- Closes the open outer side of a vehicle's drive wheel, so that dirt stays out and the hub's bolts are covered.
- Hub: a round recess, 172 mm in diameter and 3.5 mm deep. Its seat is a ring from 148 to 172 mm; inside that the hub is hollow.
- Three M3 threads, 9 mm deep, lie evenly on a 160 mm circle in the seat.
- Nothing may stand out beyond the hub's face, which runs close to the vehicle's side line.
- Turns at up to 150 rpm. A shoe may knock it with 200 N in the middle.
- Comes off for access to the hub's bolts.
- Dry factory floor, 600 a year.

This is a flat cover in plain view, held on a narrow ring. A laser-cut disc of 3 mm 6061-T6 does it, tumbled to break the edges and then coated.

It measures 171.2 mm, which leaves 0.4 mm all round for the coating and for fitting by hand. In the 3.5 mm recess its face lies 0.5 mm below the hub's.

The screws must not stand out either, so the three holes are countersunk for M3. The sinks are 6.7 mm wide and about 1.7 mm deep, so straight hole remains beneath them. On the 160 mm circle, 2.2 mm of metal is left between sink and rim.

A 200 N knock on a 40 mm patch in the middle gives about 29 MPa in a plate supported at 148 mm, far below the alloy's yield.

The part in CadQuery (millimetres):

```python
"""Wheel disc."""

import math
import cadquery as cq


def polar(r, angle):
    return (r * math.cos(math.radians(angle)), r * math.sin(math.radians(angle)))


def ring(r, count, start=0, centre=(0, 0)):
    """Points evenly spaced on a circle."""
    return [(centre[0] + x, centre[1] + y) for x, y in (polar(r, start + 360 * k / count) for k in range(count))]


CLEAR = {3: 3.4, 4: 4.5, 5: 5.5, 6: 6.6, 8: 9, 10: 11}
SINK = 2.24  # countersink over thread diameter, ISO 10642
DISC_R = 86
DISC_T = 3
DISC_SCREWS = ring(80, 3, 90)

disc = (
    cq.Workplane("XY")
    .circle(DISC_R - 0.4)
    .extrude(DISC_T)
    .faces(">Z")
    .workplane(origin=(0, 0, DISC_T))
    .pushPoints(DISC_SCREWS)
    .cskHole(CLEAR[3], SINK * 3, 90)
)

result = disc
```
